A hoist winch stands on top of a carrier's frame, and this bed joins the two. Datum: x = 0 under the winch axis, + forward; y = 0 in the middle.

- Below, all in one plane: a cross beam from x = −263 to 17, and two girders 300 mm wide at y = ±600, running forward from it. The bed is welded to them.
- Motor, 1.1 t: M24 bolts at x = ±340, y = ±250.
- Gearbox stands: 40 mm plates, 500 mm long, welded on at y = ±620. Each passes on up to 54 kNm of drum torque.
- Outer stands: M24 bolts at x = ±210, y = ±1,402.
- Coupling guards: M8 bolts at x = ±130, y = ±513.
- 24 mm ropes drop at x = −300, beyond 750 mm to each side, and must not touch.
- Two upright M36 rods, which level the load, stand at x = 82, y = ±1,447. Their tops are 45 mm below the bed's underside, and must be free to rise 80 mm.
- Salt air. 30 a year.

One thick plate keeps motor, gearboxes and outer bearings on a common base. It is S355, 30 mm thick, flame-cut, and about 470 kg. The thickness gives the M24 threads 1.25 diameters, so the bolts need no nuts underneath, where the beams are closed.

The outline follows the ropes. Toward the ends, the rear edge lies flush with the cross beam at x = −263, which leaves about 25 mm to the ropes. In the middle it steps back to −380, because the motor's rear bolts sit at −340. The slope between the two ends at 700 mm from the middle, before the ropes begin, with a 30 mm radius in the inner corner.

The front edge at x = 380 leaves 40 mm beyond the motor's front bolts. The gearbox stands rest over the cross beam and the girders, which take their 54 kNm. The plate is 2,880 mm long, 38 mm past the last bolts.

Each end has a round notch for its levelling rod. Plain ends would reach 11 mm over the rods, and a rod would strike the plate after 45 of its 80 mm. The notch is 60 mm across, about the rod's axis, and 23 mm deep, which leaves 12 mm all round the rod.

The feet of the outer stands end flush with the plate, and a fully raised rod stands 5 mm above it. Without a notch of their own they stop the rod after 75 mm, so their designer is asked for the same one. Both feet are one plate, turned half round, so it needs the notch at x = 82 and at x = −82.

The model, in CadQuery:

```python
"""Winch bed."""

import math
import cadquery as cq

LEG_X = 2875
LEG_W = 280
ROPE_D = 24
SHEAVE_R = 250
SHEAVE_Y = 1270
SHEAVE_TURN = 45
FALL = SHEAVE_R * math.sin(math.radians(SHEAVE_TURN))  # each fall hangs this far from its sheave's middle, in X and in Y
GROOVE_D = 575
DRUM_R = (GROOVE_D + ROPE_D) / 2
BED_T = 30
WINCH_X = -LEG_X - FALL + DRUM_R
WINCH_FEET = (680, 500)
COUPLING_Y = 513
COUPLING_GUARD_BOLTS = [(-130, 0), (130, 0)]
OUTER_Y = 1340
PEDESTAL_BOLTS = [(-210, 62), (210, 62)]
ROPE_END_X = LEG_W / 2 + 65  # from the middle of the cross beam to the levelling rods
ROD_NOTCH = 60  # leaves 12 all round an M36 levelling rod


def make_winch_bed():
    back, end = -LEG_X - LEG_W / 2 - WINCH_X, OUTER_Y + 100
    half = [(380, end), (back, end), (back, 700), (-380, 600)]
    pedestal_bolts = [(x, s * (OUTER_Y + y)) for x, y in PEDESTAL_BOLTS for s in (-1, 1)]
    guard_bolts = [(x, s * COUPLING_Y) for x, _ in COUPLING_GUARD_BOLTS for s in (-1, 1)]
    rods = [(ROPE_END_X - LEG_X - WINCH_X, s * (SHEAVE_Y + FALL)) for s in (-1, 1)]
    return (
        cq.Workplane("XY")
        .polyline(half + [(x, -y) for x, y in reversed(half)])
        .close()
        .extrude(BED_T / 2, both=True)
        .edges("|Z")
        .edges(cq.selectors.BoxSelector((back - 1, -701, -BED_T), (back + 1, 701, BED_T)))
        .fillet(30)
        .faces(">Z")
        .workplane(origin=(0, 0, 0))
        .rarray(*WINCH_FEET, 2, 2)
        .hole(24)
        .pushPoints(pedestal_bolts)
        .hole(24)
        .pushPoints(guard_bolts)
        .hole(8)
        .pushPoints(rods)
        .hole(ROD_NOTCH)  # these break out through the ends
    )


result = make_winch_bed()
```
